The load surface of a small tracked carrier that works outdoors and takes palletised goods.

- Supports a 1200 x 800 mm pallet of 500 kg without overhang.
- Lies on a frame of 30 x 30 mm tubes. From the deck's centre: two lengthwise tubes at x ±218, 1186 long; crosswise tubes at y -400, 0 and 400, reaching out to x ±393.
- A battery hatch slides out forwards beneath the front edge. Its top is 37 mm below the load surface and must pass freely.
- Hands, shins and straps meet the rim; the tubes' ends should not be exposed.
- Rain, mud, dropped slabs.
- 300 a year.

The pallet fixes the plan at 1200 x 800. I use 3 mm S235, laser-cut as one blank with all four edges folded down.

Between the crosswise tubes the sheet spans 370 mm. A pallet stands on three lengthwise boards, 100, 145 and 100 mm wide, so its 4905 N press on 345 x 1200 mm with 11.8 kPa, and a strip 1 mm wide under a board sees 11.8 x 10⁻³ x 370² / 8 = 202 N mm. With a section modulus of 1.5 mm³ that is 135 MPa, under the 235 of the steel. A slab dropped on its corner between the tubes will still dent the sheet.

The edges are 33 mm deep: 3 for the sheet and 30 for the tubes, so they hide the tubes' ends and finish level with their undersides. That leaves 4 mm over the hatch.

The end flanges run the full 800 mm and lap the side flanges, with a 0.8 mm gap at each corner. Above it the bends stop 6 mm short of the corner and leave a notch; gap and notch can be welded shut and dressed round. The bends have an inside radius of 3 mm. Left square by the laser, the rim's lower edge would cut hands and straps, so it is rounded to 1 mm on both sides before painting.

The part in CadQuery (millimetres):

```python
"""Deck skin."""

import cadquery as cq

SHEET = 3
BEND_R = 3
DECK_L = 1200
DECK_W = 800
DECK_EDGE = 33
CORNER_GAP = 0.8
RIM_R = 1  # on the lower edge, for hands and straps

fold = BEND_R + SHEET


def folded(plane, span, width):
    """A sheet folded down at both ends of the span, with the bend radius at each corner."""
    flat = span / 2 - fold
    return (
        cq.Workplane(plane)
        .moveTo(-span / 2, -DECK_EDGE)
        .vLineTo(-fold)
        .tangentArcPoint((fold, fold))
        .hLineTo(flat)
        .tangentArcPoint((fold, -fold))
        .vLineTo(-DECK_EDGE)
        .hLine(-SHEET)
        .vLineTo(-fold)
        .tangentArcPoint((-BEND_R, BEND_R))
        .hLineTo(-flat)
        .tangentArcPoint((-BEND_R, -BEND_R))
        .vLineTo(-DECK_EDGE)
        .close()
        .extrude(width / 2 - fold, both=True)
    )


# The end flanges lap the side flanges; the corners are welded shut and dressed round, but drawn as folded
end_flanges = (
    cq.Workplane("XY", origin=(0, 0, -fold))
    .rarray(1, DECK_L - SHEET, 1, 2)
    .rect(DECK_W, SHEET)
    .extrude(-(DECK_EDGE - fold))
)
side_flanges = (
    cq.Workplane("XY", origin=(0, 0, -fold))
    .rarray(DECK_W - SHEET, 1, 2, 1)
    .rect(SHEET, DECK_L - 2 * (SHEET + CORNER_GAP))
    .extrude(-(DECK_EDGE - fold))
)

skin = (
    folded("XZ", DECK_W, DECK_L)
    .union(folded("YZ", DECK_L, DECK_W))
    .union(end_flanges)
    .union(side_flanges)
    .faces("<Z")
    .edges()
    .fillet(RIM_R)
)

result = skin
```
